In a surgical bone saw, this shaft carries the blade and swings it 2 degrees each way, 200 times a second. Positions run along its axis from the middle of the saw head; minus is toward the blade.

- Ball bearings: 12 mm bore from -10.5 to -6.5, and 10 mm bore from 6.5 to 10.5.
- Lip seals run on the same two diameters, from -14.5 to -11.5 and from 11.5 to 14.5.
- A driving fork with an 11 mm bore sits from -6.5 to 4.5. Its M3 set screw points at the axis at 0.
- The blade is 2 mm thick and lies against the plane at -18.5. It has four 2.1 mm holes on a 14.6 mm circle, at 45 degrees to the fork's set screw.
- A 4 mm drawbar passes through the middle. Its spring, 7.2 mm across and 21 mm long when fitted, must lie inside and end at 15, where a nut sits.
- Torque to the blade: 2.3 N m, reversing.
- Steam at 134 °C; 100 a year.

The torque reverses 200 times a second, so the blade needs positive drive as well as clamping. Four 2 mm lugs, in one piece with a 20 mm hub, enter its holes. The holes leave 0.1 mm of play, so two opposite lugs may take it all, 2.3 / (2 x 0.0073) = 158 N each. Even with that force at the tip of the 1.8 mm lug, bending is 158 x 1.8 / 0.785 = 362 MPa, and hardened 420 stands some 500 MPa reversing. A round groove of R0.5 blends each root into the hub. The lugs end 0.2 mm short of the blade's far face, so the clamp bears on the blade.

The shaft is turned from 420 stainless, the lugs are milled, and the seats are ground after hardening. Diameters step down from 12 to 11 to 10 mm, so the shaft goes in from the blade's side. The fork's seat is 0.03 mm oversize for a press fit, with a flat for the set screw. The bearings' seats are drawn 0.004 mm oversize, at 10.004 and 12.004 mm, and ground to k5: 10.001 to 10.007 mm and 12.001 to 12.009 mm. Seats 0.01 mm oversize would be 0.003 mm over k5 at 10 mm and 0.001 mm over at 12 mm.

A 7.5 mm pocket takes the spring. It leaves a wall of only 1.25 mm under the 10 mm bearing, which is the thinnest place.

The part in build123d (millimetres):

```python
"""Blade shaft. Hollow for the drawbar and its spring, with the blade's hub and its lugs in one piece."""

import math
from build123d import *

TIGHT = 0.015  # on the radius of a pressed seat
SHAFT_FIT = 0.002  # on the radius of a bearing's k5 seat
LEAD = 0.4  # lead-in chamfer
FORK_ROOM = 6.5
FORK_SEAT = 5.5
FORK_FLAT = 5.2
HEAD_SEAL = (5, 8.5)
LID_SEAL = (6, 9)
HUB_RADIUS, HUB_BACK, BLADE_SEAT, SHAFT_END, LUG_CIRCLE, LUG, LUG_HEIGHT = 10, -15, -18.5, 15, 7.3, 2, 1.8
LUG_LEAD, LUG_ROOT = 0.2, 0.5  # a round groove below the blade's seat blends each lug into the hub
DRAWBAR = 4
CLAMP_SPRING = (1.1, 7.2, 21, 28)
FLIP = Rot(180, 0, 0)


def polar(radius, angle, z=0):
    return Vector(radius * math.cos(math.radians(angle)), radius * math.sin(math.radians(angle)), z)


def bolt_circle(radius, count, start=0, z=0, facing=1):
    """Places on a circle; their +z points out of the work, the way a screw's head does."""
    return [Pos(polar(radius, start + 360 * k / count, z)) * (FLIP if facing < 0 else Rot()) for k in range(count)]


def half_section(corners):
    """A sketch through corners (radius, z); a third number chamfers that corner."""
    points = []
    for before, corner, after in zip([corners[-1], *corners], corners, [*corners[1:], corners[0]]):
        here = Vector(corner[:2])
        points += [here + (Vector(other[:2]) - here).normalized() * corner[2] for other in (before, after)] if corner[2:] else [here]
    return Plane.XZ * Face(Wire.make_polygon(points))


def turned(*corners, at=(Pos(),), mode=Mode.ADD):
    """Revolves a half section about Z, once at each place."""
    body = revolve(half_section(corners), Axis.Z, mode=Mode.PRIVATE)
    with Locations(*at):
        add(body, mode=mode)


BLADE_LUGS = bolt_circle(LUG_CIRCLE, 4, 45, BLADE_SEAT)

wide, seat, narrow, bore = LID_SEAL[0] + SHAFT_FIT, FORK_SEAT + TIGHT, HEAD_SEAL[0] + SHAFT_FIT, DRAWBAR / 2 + 0.05
pocket, floor = CLAMP_SPRING[1] / 2 + 0.15, SHAFT_END - CLAMP_SPRING[2]
with BuildPart() as shaft:
    turned((bore, BLADE_SEAT), (HUB_RADIUS, BLADE_SEAT, LEAD), (HUB_RADIUS, HUB_BACK, LEAD), (wide, HUB_BACK), (wide, -FORK_ROOM), (seat, -FORK_ROOM),
           (seat, FORK_ROOM, 0.1), (narrow, FORK_ROOM), (narrow, SHAFT_END, 0.3), (pocket, SHAFT_END), (pocket, floor), (bore, floor))
    with Locations(*BLADE_LUGS):
        Torus(LUG / 2 + LUG_ROOT, LUG_ROOT, mode=Mode.SUBTRACT)
    turned((0, -LUG_HEIGHT), (LUG / 2, -LUG_HEIGHT, LUG_LEAD), (LUG / 2, 0), (0, 0), at=BLADE_LUGS)
    with Locations((-FORK_FLAT, 0, 0)):
        Box(1, 6, 5, align=(Align.MAX, Align.CENTER, Align.CENTER), mode=Mode.SUBTRACT)

result = shaft.part
```
